A survey drone of up to 18 kg stands on four splayed legs, on turf, stubble and gravel, in sun and rain. Each leg needs a foot.

- The leg's end is a flat metal bar, 26 × 4 mm. Its middle line crosses the foot's upright axis 14 mm above the ground, and the bar ends 7 mm beyond that point.
- Front legs lean 30° from upright, rear legs 34°. One foot must suit both.
- At rest it carries 44 N; in a hard landing 265 N.
- On damp turf, once settled, it should press with less than 40 kPa.
- It stays on for the leg's life.
- 800 a year.

EPDM stands sun and rain, and is soft enough to take up the difference between the two legs: the slot leans 32°, so either leg is only 2° off.

The foot is a disc of 55 mm, 17 high, with 4 mm rounded edges. Its flat underside is 47 mm across, so at rest it presses turf with 44 N / 1,735 mm² = 25 kPa once the shallow hollow underneath has filled. That hollow is 38 mm wide and 4 deep. It lies under the leg's end, so on hard ground the rim touches first and the middle can give.

The slot takes the bar to its full depth, about 10 mm, and leaves 3 mm of rubber between the bar's corner and the hollow. The leg is bonded in.

It is pressed in a shut mould, tilted by the slot's angle so that the blade which forms the slot draws straight.

The model, in CadQuery:

```python
"""Foot."""

import cadquery as cq

FOOT_D = 55
FOOT_H = 17
FOOT_R = 4
FOOT_SEAT = 14
FOOT_SPLAY = 32
FOOT_HOLLOW = (38, 4)
LEG_T = 4
LEG_TOE = -7
LEG_TOE_W = 26

d, deep = FOOT_HOLLOW
leg = (
    cq.Workplane("XY")
    .box(LEG_TOE_W, LEG_T, FOOT_H, centered=(True, True, False))
    .translate((0, 0, LEG_TOE))
    .rotate((0, 0, 0), (1, 0, 0), -FOOT_SPLAY)
    .translate((0, 0, FOOT_SEAT))
)

result = (
    cq.Workplane("XY")
    .circle(FOOT_D / 2)
    .extrude(FOOT_H)
    .edges("%CIRCLE")
    .fillet(FOOT_R)
    .cut(cq.Workplane(obj=cq.Solid.makeCone(d / 2, d / 2 - deep, deep)))
    .cut(leg)
)
```
